A water-level probe hangs inside a thin plastic cup and must come off by hand whenever the cup is emptied. Design the piece that holds it on the rim. Datum: the brim's inner edge, x outward, y up.

- Cup: round, 107.4 mm across inside the brim. Its wall is 0.3 mm thick and leans out 9.5° towards the top. The rim turns outward and down: lip's outer face at x = 3.8, lower edge at y = −3.
- Probe: flat board 20 mm wide, parallel to the wall, its back 1.1 mm from it. A foam pad, 16 mm wide, 12 high and 1 thick, is stuck to the back from 3 to 15 mm above the brim.
- While the cup is away, the probe hangs on a card edge 2 mm thick.
- Load: a probe of a few grams and the drag of three thin wires.
- Constantly splashed; one a year.

A spring that lives in splashes and holds a few grams can be plain PET: it doesn't rust, and a 0.5 mm strip flexes enough to slip over a rim. The strip is laser-cut 16 mm wide, to match the pad, and bent hot over a form with 0.5 mm inside radii.

From the inside out it has four parts. A back 16 mm high leans with the cup's wall and takes the whole pad. A saddle crosses the rim. A jaw comes down and touches the lip 2.5 mm below the brim, just above its lower edge. A flare then turns out 2 mm over 4 mm, so the clip pushes on without being prised open.

The jaw is bent 15° further than it sits. Over 2.5 mm that is about 0.6 mm of spring, which takes up play and leaves some grip. Between jaw and probe there is still over 4 mm, so the clip also hangs, loosely, on the 2 mm card edge.

The part in build123d (millimetres):

```python
"""Probe clip. It slips over the cup's rim, or over the 2 mm card edge while the cup is out."""

from math import atan, cos, degrees, radians, sin
from build123d import *

CUP_RIM_D = 115
CUP_TOP_D = 108
CUP_FOOT_D = 88
CUP_H = 60
CUP_WALL = 0.3
CUP_DRAFT = degrees(atan((CUP_TOP_D - CUP_FOOT_D) / 2 / CUP_H))
PROBE_CLEAR = 1.1
PROBE_PAD = (16, 12, 1)
CLIP_T, CLIP_BEND, CLIP_BACK, CLIP_SADDLE = 0.5, 0.5, 16, 4.5
CLIP_JAW = 2.5
CLIP_FLARE = (2, 4)


def clip_line():
    """The clip's middle line: down the probe's back, over the cup's rim and against its lip. x is outward and y up, from the brim's inner edge."""
    lean, half = radians(CUP_DRAFT), CLIP_T / 2
    root = Vector((PROBE_PAD[2] + half - PROBE_CLEAR + half * sin(lean)) / cos(lean), half)
    jaw = Vector((CUP_RIM_D - CUP_TOP_D) / 2 + CUP_WALL + half, -CLIP_JAW)
    with BuildLine() as line:
        FilletPolyline(root + Vector(sin(lean), cos(lean)) * CLIP_BACK, root, root + (CLIP_SADDLE, 0), jaw, jaw + (CLIP_FLARE[0], -CLIP_FLARE[1]), radius=CLIP_BEND + half)
    return line.wire()


path = clip_line()
with BuildPart() as clip:
    with BuildSketch(Plane(path @ 0, x_dir=(0, 0, 1), z_dir=path % 0)):
        Rectangle(PROBE_PAD[0], CLIP_T)
    sweep(path=path)

result = clip.part
```
